Three rotors of a heavy spraying drone turn clockwise, seen from above. Each has two blades that fold on pivots. Design the clockwise blade; 1,200 a year, plus spares, since crops and stones break them.

- Pivot axis: 42 mm from the rotor's shaft and parallel to it.
- A bronze bush, 10 mm outside and 7.5 long, is pressed into the blade.
- The root is held between 24 mm washers 8 mm apart.
- Folded, the blade turns 94° from its flying position, and its shank meets the hub's wall 14 mm from the blade's centre line.
- Thrust per blade: 65 N at 2,560 rpm for long periods, 108 N at 3,300 rpm for seconds.
- The next rotor's shaft is 1,036 mm away; keep the tip within 500 mm of the shaft.
- Sun, water and chemicals.

Blades are consumables in these numbers, so a mould pays. PA6-GF30 is stiff and tough enough, and can be moulded in one shot with the twist.

The tip lies 415 mm from the pivot, so the propeller measures 914 mm. Airspeed grows outward, so the pitch falls from 20° inboard to 11° at the tip. The chord is widest at 125 mm from the pivot: 72 mm, or 68 seen from above.

Lift bends the blade upward. I mould it rising by 2.5°, so that its own centrifugal pull bends it back. Both forces grow with the square of the speed, so the relief holds at any speed.

The root is 8 mm thick to fill the gap between the washers, and 28 wide for the stop. Solid, it would sink and cool slowly. Flutes from both faces core it to a 4 mm web between ribs, 3.4 to 3.6 mm thick in the root, and run out where the aerofoil gets thin. Upright walls would grip the mould and square corners would start cracks, so each flute opens by 1° away from the web, and its corners beside the bush have a radius of at least 0.5 mm. The edges between walls and web are still drawn sharp. Before the mould is cut, they must get a radius of at least 0.5 mm too. Root and aerofoil join without a step, which would start a crack.

CAD program (FreeCAD, mm):

```python
"""Blade CW. The origin lies on the pivot's axis, halfway up the root; x points to the tip and z up."""

import math
import FreeCAD as App
import Part
from FreeCAD import Vector

BLADE_ROOT = 8
BLADE_ROOT_R = 14
BLADE_DRAFT = 2
BLADE_CONE = 2.5  # the blade is moulded rising, so that its centrifugal pull relieves the bending by thrust at any speed
BLADE_BUSH = 10
BLADE_WEB = 4
BLADE_RIB = 3.8  # at the flutes' narrow end; their draft leaves 3.4 to 3.6 in the root
FLUTE_DRAFT = 1
FLUTE_R = 0.5  # in the corners beside the bush; the edges along the web are drawn sharp, and need it in the mould too
BLADE_ROWS = [(20, BLADE_ROOT_R, -BLADE_ROOT_R, BLADE_ROOT, BLADE_ROOT, 0), (34, 15, -17, 7.6, 5.5, 4), (56, 18, -28, 6.4, 2.4, 14), (85, 24, -41, 5, 1.2, 20), (125, 25, -43, 4.4, 1, 20),
              (190, 23, -37, 4, 1, 18), (260, 19, -29, 3.5, 1, 15.5), (330, 15, -21, 3, 1, 13.5), (385, 11, -15, 2.4, 1, 12), (415, 3, -9, 1.8, 1, 11)]
SIDES = (-1, 1)


def blade_line(row, hand, skin):
    """Points of a section from leading to trailing edge: skin 1 its back, -1 its face, 0 its camber line."""
    x, lead, trail, thick, edge, pitch = row
    rise, draft = (x - BLADE_ROWS[0][0]) * math.tan(math.radians(BLADE_CONE)), abs(skin) * edge / 2 * math.tan(math.radians(BLADE_DRAFT))
    points = []
    for t, full in ((0, 0), (0.06, 0.55), (0.18, 0.92), (0.35, 1), (0.55, 0.85), (0.78, 0.48), (1, 0)):
        y = lead + t * (trail - lead)
        camber = 0.01 * pitch * (lead - trail) * t * (1 - t)
        points.append(Vector(x, hand * (y + draft * (2 * t - 1)), rise + y * math.tan(math.radians(pitch)) + camber + skin * (edge + (thick - edge) * full) / 2))
    return points


def spline(points):
    curve = Part.BSplineCurve()
    curve.interpolate(Points=points, Parameters=[float(k) for k in range(len(points))])
    return curve.toShape()


def blade_section(row, hand):
    back, middle, face = (blade_line(row, hand, skin) for skin in (1, 0, -1))
    return Part.Wire([spline(back), Part.makeLine(back[-1], middle[-1]), Part.makeLine(middle[-1], face[-1]),
                      spline(face[::-1]), Part.makeLine(face[0], middle[0]), Part.makeLine(middle[0], back[0])])


def blade_loft(rows, hand):
    return Part.makeLoft([blade_section(row, hand) for row in rows], True, False, False, 8)


def flute_plan(rows, hand, s, z, grow):
    """Outline of the flute on one side of the middle rib, at height z and grown all round by its draft."""
    def place(p):
        return Vector(p.x, hand * s * p.y, z)

    def corner(x, way):
        """Arc in a corner beside the bush, from the ring's wall (way 1 outer, -1 inner) to the middle rib."""
        centre, down = Vector(x, BLADE_RIB / 2 + FLUTE_R, 0), Vector(0, -1, 0)
        out = centre * (way / centre.Length)
        r = FLUTE_R + grow
        return centre + out * r, centre + (out + down).normalize() * r, centre + down * r

    inner, outer = BLADE_BUSH / 2 + BLADE_RIB, BLADE_ROOT_R - BLADE_RIB
    x_inner = math.sqrt((inner + FLUTE_R) ** 2 - (BLADE_RIB / 2 + FLUTE_R) ** 2)
    x_outer = math.sqrt((outer - FLUTE_R) ** 2 - (BLADE_RIB / 2 + FLUTE_R) ** 2)
    front, back, end = corner(x_inner, -1), corner(-x_inner, -1), corner(-x_outer, 1)

    ribs = ([Vector(x, s * (lead + trail) / 2 + BLADE_RIB / 2, 0) for x, lead, trail, *_ in rows]
            + [Vector(x, s * (lead if s > 0 else trail) - BLADE_RIB, 0) for x, lead, trail, *_ in reversed(rows)])
    points = [front[2]]
    for a, b, c in zip(ribs, ribs[1:], ribs[2:]):
        n1 = Vector(b.y - a.y, a.x - b.x, 0).normalize()
        n2 = Vector(c.y - b.y, b.x - c.x, 0).normalize()
        points.append(b + (n1 + n2) * (grow / (1 + n1.dot(n2))))
    top = Vector(0, outer + grow, 0)
    points.append(top)

    def arc(a, b, c):
        return Part.Arc(place(a), place(b), place(c)).toShape()

    edges = Part.makePolygon([place(p) for p in points]).Edges
    edges += [arc(top, (top + end[0]).normalize() * (outer + grow), end[0]),
              arc(*end),
              Part.makeLine(place(end[2]), place(back[2])),
              arc(*back[::-1]),
              arc(back[0], Vector(0, inner - grow, 0), front[0]),
              arc(*front)]
    return Part.Wire(edges)


def blade_flutes(hand):
    """They core root and shank to a web between three ribs, and run out where the aerofoil is thin. Each opens away from the web"""
    rows = [(0, *BLADE_ROWS[0][1:]), *BLADE_ROWS[:4]]  # straight as far as the root is, so that no rib thins there
    webs = [(x, lead, trail, web, web, pitch) for k, (x, lead, trail, _, _, pitch) in enumerate(BLADE_ROWS) for web in [BLADE_WEB if k < 3 else rows[-1][3] + 0.4]]
    root_web = Part.makeBox(BLADE_ROOT_R + webs[0][0], 2 * BLADE_ROOT_R, BLADE_WEB, Vector(-BLADE_ROOT_R, -BLADE_ROOT_R, -BLADE_WEB / 2))
    blade_web = blade_loft(webs, hand)
    depth = 3 * BLADE_ROOT
    flutes = []
    for side in SIDES:
        for s in SIDES:
            narrow = flute_plan(rows, hand, s, -side * BLADE_ROOT, 0)
            wide = flute_plan(rows, hand, s, side * (depth - BLADE_ROOT), depth * math.tan(math.radians(FLUTE_DRAFT)))
            half = Part.makeLoft([narrow, wide], True, True).cut(root_web).cut(blade_web)
            flutes += [flute for flute in half.Solids if side * flute.CenterOfMass.z > 0]  # only those on the side that they open to
    return flutes


hand = -1

shank, flutes = BLADE_ROWS[0][0], blade_flutes(hand)

# root: a drafted half disc about the pivot, and a straight shank up to the blade
h = BLADE_ROOT / 2
r = BLADE_ROOT_R - h * math.tan(math.radians(BLADE_DRAFT))
half_profile = [Vector(0, 0, -h), Vector(0, r, -h), Vector(0, BLADE_ROOT_R, 0), Vector(0, r, h), Vector(0, 0, h), Vector(0, 0, -h)]
profile = [Vector(0, -r, -h), Vector(0, r, -h), Vector(0, BLADE_ROOT_R, 0), Vector(0, r, h), Vector(0, -r, h), Vector(0, -BLADE_ROOT_R, 0), Vector(0, -r, -h)]
disc = Part.Face(Part.makePolygon(half_profile)).revolve(Vector(0, 0, 0), Vector(0, 0, 1), 180)
root = disc.fuse(Part.Face(Part.makePolygon(profile)).extrude(Vector(shank, 0, 0))).removeSplitter()

part = root.fuse(blade_loft(BLADE_ROWS, hand)).removeSplitter()
for flute in flutes:
    part = part.cut(flute)
part = part.cut(Part.makeCylinder(BLADE_BUSH / 2, 2 * BLADE_ROOT, Vector(0, 0, -BLADE_ROOT)))

result = part.removeSplitter()
Part.show(result)
```
